Each disc brush of a floor scrubber hangs on this piece by a bayonet, so that a cleaner can change it by hand; above it is a pulley with a flat 72 mm face and three M5 threads on a radius of 28 mm, and on one of the three brushes a 38 mm shaft cap stands down from the middle of that face. The bought brush has three claws at 120°, each 48° wide with its end stop, which leave a slot 4.6 mm high, reach in to a radius of 42 mm and leave room out to 52.3 mm; a sprung catch sits 44.2° from each stop. If one brush jams it can take the motor's full 50 Nm, everything is wet with detergent, and 600 are needed a year.

The brush's claws ask for a flat plate with three lobes, which a laser cuts complete. I use stainless 304: claws rub on the lobes at every brush change and would wear a coating away.

At 4 mm thick the lobes have 0.6 mm of play in the claws' slot, so the brush turns in easily by hand. They reach out to a radius of 52 mm and are 44° wide, so they fill the space between stop and catch. The gaps between the claws are 72°, wide enough to let them through. Their outer corners are rounded to 2 mm.

A jam puts 50 Nm / 0.047 m = 1,060 N on three lobes, about 355 N each. At its root a lobe is some 30 mm wide, so the bending there is only about 5 MPa.

The disc between the lobes is 78 mm across. A 40 mm hole clears the shaft cap, and three 5.5 mm holes match the pulley.

The model, in CadQuery:

```python
"""Brush driver. Its three lobes turn in under the brush's claws"""

import math

import cadquery as cq

CLEAR = {3: 3.4, 4: 4.5, 5: 5.5, 6: 6.6, 8: 9}
CAP_D = 38
PULLEY_BOSS = 72
DRIVER_T = 4
DRIVER_D = 104
DRIVER_BOLTS = 28
LOBE = 44

x = DRIVER_D / 2 * math.cos(math.radians(LOBE / 2))
y = DRIVER_D / 2 * math.sin(math.radians(LOBE / 2))
lobe = (
    cq.Workplane("XY")
    .moveTo(0, 0)
    .lineTo(x, -y)
    .threePointArc((DRIVER_D / 2, 0), (x, y))
    .close()
    .extrude(DRIVER_T)
    .edges("|Z")
    .edges(">X")
    .fillet(2)
)

driver = cq.Workplane("XY").circle(PULLEY_BOSS / 2 + 3).extrude(DRIVER_T)
for k in range(3):
    driver = driver.union(lobe.rotate((0, 0, 0), (0, 0, 1), 120 * k))

driver = driver.faces(">Z").workplane(origin=(0, 0, 0)).hole(CAP_D + 2)
driver = (
    driver.faces(">Z")
    .workplane(origin=(0, 0, 0))
    .polarArray(DRIVER_BOLTS, 0, 360, 3)
    .hole(CLEAR[5])
)

result = driver
```
